White front half of a reception robot's body, 100 a year, with no screws visible.

Heights are from the floor. It runs from 50 to about 1,070 mm and meets the rear half across the middle with a 1 mm gap. It clears a 142 mm neck collar on top and 64 mm shoulder housings at 928. Each side leaves half of an arch for a separate panel: 100 mm deep up to 130, closing at 456.

The touchscreen's middle is at 843; its case is 232 × 152 mm and its glass border 266 × 186. Four 13 mm microphone ports stand 35 mm apart at 971, a 20 mm camera ring at 999. Three pairs of 19 mm sonar sleeves, 26 mm apart, look level at 147: ahead and 48.5 degrees to each side.

Inside, a base plate of 258 mm radius and frame tabs 138 mm ahead hold it by bonded blocks. Visitors push the screen with 50 N.

A metre-high skin at 100 a year suits vacuum forming: one tool, ABS with a 4 mm wall, then routing and paint. The sheet must come off its tool forward, so the sides slope by 0.03 at the seam and the chest recess has 5 degrees of draft. Its inner corners are rounded to 8 mm at the brow and 14 mm at the ledge, which keeps the hot sheet from thinning there.

The recess gives the screen a flat floor, and leans back 3.3 degrees towards a standing reader. Its window is 234 × 154 mm: 1 mm round the case, and well covered by the glass border.

A shallow groove round the skirt has an upright floor, so the sonars look level. Their holes are drilled in a jig, because the outer pairs point aside from the tool's pull.

The neck hole leaves 2.5 mm round the collar and the shoulder holes 5 mm, so neither sets the shell's height. The inside stays plain for the bonded blocks.

The model, in CadQuery:

```python
"""Front shell."""

import math
import cadquery as cq

SHOULDER_Z = 928
HEM, TOP, WALL, SEAM = 50, 1070, 4, 1
BODY_ROWS = [(15, 273, 273, 2), (50, 281, 281, 2), (100, 288, 288, 2), (146, 287, 287, 2), (211, 279, 272, 2), (284, 267, 245, 2.06),
             (360, 256, 221, 2.17), (470, 244, 201, 2.3), (600, 233, 189, 2.43), (738, 220, 180, 2.55), (860, 215, 173, 2.62),
             (950, 213, 168, 2.66), (1000, 209, 160, 2.7), (1032, 198, 145, 2.7), (1055, 178, 122, 2.65), (1067, 140, 93, 2.5),
             (1070, 85, 60, 2.25), (1070, 35, 28, 2)]
DRAFT = 0.03  # slope at the seam, for the forming tool
CROWN_Z = 960  # above this the top leans away from the seam as well
CHEST_Y, BROW_Z, LEDGE_Z, CHEST_TILT = -141, 953, 473, 3.3
RECESS_DRAFT, BROW_R, LEDGE_R, LIP_R, BAND_LIP_R = 5, 8, 14, 8, 10
BAND_Z, BAND_H, BAND_R, BAND_SWEEP, BAND_SLOPES = 148, 28, 282, 51.5, (32, 19)  # sunk sonar band; its lower and upper flanks are gentle for the hot sheet
SONAR_Z, SONAR_ANGLES, SONAR_PITCH, SONAR_HOLE = 147, (-48.5, 0, 48.5), 26, 19
ARCH = [(100, 30), (100, 130), (93, 220), (78, 308), (55, 390), (30, 440), (0, 456)]  # half of the side opening: y, z
NECK_HOLE_R, SHOULDER_HOLE_R = 73.5, 37  # the collar passes through the one, and the others clear the shoulders by 5, so neither sets the shells' height
SCREEN_Z = 843
SCREEN_WINDOW, WINDOW_R = (234, 154), 6
MIC_Z, MIC_PITCH, MIC_D, LENS_Z, LENS_D = 971, 35, 13, 999, 20
MIC_XS = [MIC_PITCH * (k - 1.5) for k in range(4)]

BODY_GUIDE = cq.Edge.makeSpline([cq.Vector(a, b, z) for z, a, b, n in BODY_ROWS])


def body_row(t):
    """Half width, half depth, height and fullness at the share t of the way up the body."""
    a, b, z = BODY_GUIDE.positionAt(t).toTuple()
    fullness = [lo[3] + (hi[3] - lo[3]) * (b - lo[2]) / (hi[2] - lo[2]) for lo, hi in zip(BODY_ROWS[3:], BODY_ROWS[4:]) if hi[2] <= b <= lo[2]]
    return a, b, z, fullness[0] if fullness else 2


def body_spot(row, u):
    """The point of a body row at u, from -1 to 1 across the front."""
    a, b, z, n = row
    s, c = math.sin(math.radians(100 * u)), math.cos(math.radians(100 * u))
    r = (abs(s) ** n + abs(c) ** n) ** (-1 / n)
    y = -b * r * c
    crown = max(z - CROWN_Z, 0) / (TOP - CROWN_Z)
    return cq.Vector(a * r * s + DRAFT * y * s ** 9, y, z + DRAFT * y * crown ** 3)


def body_skin(wall=0):
    """The front half of the body, running a little past the seam."""
    count, across = 56, 27
    wires = []
    for i in range(count):
        t, points = i / (count - 1), []
        below, row, above = body_row(max(t - 0.002, 0)), body_row(t), body_row(min(t + 0.002, 1))
        for k in range(across):
            u = 2 * k / (across - 1) - 1
            along = body_spot(row, u + 0.005) - body_spot(row, u - 0.005)
            outward = along.cross(body_spot(above, u) - body_spot(below, u)).normalized()
            points.append(body_spot(row, u) - outward * wall)
        if i in (0, count - 1):  # the end sections stay flat
            first, middle, last = points[0], points[across // 2], points[-1]
            normal = (middle - first).cross(last - first).normalized()
            points = [p - normal * (p - first).dot(normal) for p in points]
        wires.append(cq.Wire.assembleEdges([
            cq.Edge.makeSpline(points, parameters=list(range(across))),
            cq.Edge.makeLine(points[-1], points[0]),
        ]))
    return cq.Workplane(obj=cq.Solid.makeLoft(wires))


def recess(top, foot, floor, tilt, wall):
    """What a recess takes out of the front: a flat floor between a brow and a ledge, right across the body."""
    reach, lean = 90, math.tan(math.radians(tilt))
    upper, lower = (floor + wall / math.cos(math.radians(tilt)) + (z - top) * lean for z in (top + wall, foot - wall))
    rise = reach * math.tan(math.radians(RECESS_DRAFT))
    return (
        cq.Workplane("YZ", origin=(-300, 0, 0))
        .polyline([(lower, foot - wall), (upper, top + wall), (upper - reach, top + wall + rise), (lower - reach, foot - wall - rise)])
        .close()
        .extrude(600)
        .edges(cq.selectors.NearestToPointSelector((0, lower, foot - wall)))
        .fillet(LEDGE_R + wall)
        .edges(cq.selectors.NearestToPointSelector((0, upper, top + wall)))
        .fillet(BROW_R + wall)
    )


def sonar_band(wall):
    """The shallow groove round the skirt: sloping flanks, round ends."""
    floor, levels = BAND_R - wall, (-5, 14)
    lows, highs = ([cq.Vector(0, -floor - k, BAND_Z + way * (BAND_H / 2 + wall * math.tan(slope / 2) + k / math.tan(slope))) for k in levels]
                   for way, slope in zip((-1, 1), map(math.radians, BAND_SLOPES)))
    tool = (
        cq.Workplane("YZ")
        .polyline([(p.y, p.z) for p in lows + highs[::-1]])
        .close()
        .revolve(2 * BAND_SWEEP, (0, 0), (0, 1))
        .rotate((0, 0, 0), (0, 0, 1), -BAND_SWEEP)
    )
    for side in (1, -1):
        rounds = [
            cq.Wire.assembleEdges([
                cq.Edge.makeThreePointArc(a, (a + b) * 0.5 + cq.Vector(side * (b.z - a.z) / 2, 0, 0), b),
                cq.Edge.makeLine(b, a),
            ])
            for a, b in zip(lows, highs)
        ]
        end = cq.Workplane(obj=cq.Solid.makeLoft(rounds))
        tool = tool.union(end.rotate((0, 0, 0), (0, 0, 1), side * BAND_SWEEP))
    return tool.cut(cq.Workplane("XY").cylinder(400, floor))


def with_recess(skin, cutter, lip):
    """The skin less a recess, the recess's edges rounded to lip."""
    form = skin.cut(cutter)
    outside = next(face for face in form.faces().vals() if face.innerWires())
    rim = max(outside.innerWires(), key=lambda wire: wire.BoundingBox().zmax)  # the newest recess is the highest
    return form.newObject(rim.Edges()).fillet(lip)


def front_form(wall=0):
    """The solid front half of the body with its recesses; at WALL it is the face of the forming tool."""
    banded_skin = with_recess(body_skin(wall), sonar_band(wall), BAND_LIP_R - wall)
    return with_recess(banded_skin, recess(BROW_Z, LEDGE_Z, CHEST_Y, CHEST_TILT, wall), LIP_R - wall)


def arch_outline():
    """Points along the side opening seen along x: y, z."""
    curve = cq.Edge.makeSpline([cq.Vector(0, y, z) for y, z in ARCH] + [cq.Vector(0, -y, z) for y, z in ARCH[-2::-1]])
    return [(p.y, p.z) for p in (curve.positionAt(k / 60) for k in range(61))]


def side_openings():
    """What both body shells leave open: the two arches, the shoulders and the neck."""
    return [
        cq.Workplane("YZ", origin=(-350, 0, 0)).spline(arch_outline()).close().extrude(700),
        cq.Workplane("YZ", origin=(-300, 0, SHOULDER_Z)).circle(SHOULDER_HOLE_R).extrude(600),
        cq.Workplane("XY", origin=(0, 0, TOP - 40)).circle(NECK_HOLE_R).extrude(60),
    ]


def sonar_holes():
    """The six transducers' holes in the front shell, a pair at each angle."""
    floor_y = -math.sqrt(BAND_R ** 2 - (SONAR_PITCH / 2) ** 2)
    pair = (
        cq.Workplane("XZ", origin=(0, floor_y + 12, SONAR_Z))
        .pushPoints([(SONAR_PITCH / 2, 0), (-SONAR_PITCH / 2, 0)])
        .circle(SONAR_HOLE / 2)
        .extrude(20)
    )
    return [pair.rotate((0, 0, 0), (0, 0, 1), a) for a in SONAR_ANGLES]


CHEST_HOLES = [(0, LENS_Z, LENS_D), *[(x, MIC_Z, MIC_D) for x in MIC_XS]]

front_half = cq.Workplane("XY", origin=(-400, -400, HEM)).box(800, 400 - SEAM / 2, 1200 - HEM, centered=False)
shell = front_form().cut(front_form(WALL)).intersect(front_half)
for opening in side_openings():
    shell = shell.cut(opening)

screen = (
    cq.Workplane("XZ", origin=(0, -100, SCREEN_Z))
    .rect(*SCREEN_WINDOW)
    .extrude(100)
    .edges("|Y")
    .fillet(WINDOW_R)
)
shell = shell.cut(screen)

chest = cq.Workplane("XZ", origin=(0, -100, 0))
for x, z, d in CHEST_HOLES:
    chest = chest.moveTo(x, z).circle(d / 2)
shell = shell.cut(chest.extrude(100))

for holes in sonar_holes():
    shell = shell.cut(holes)

result = shell
```
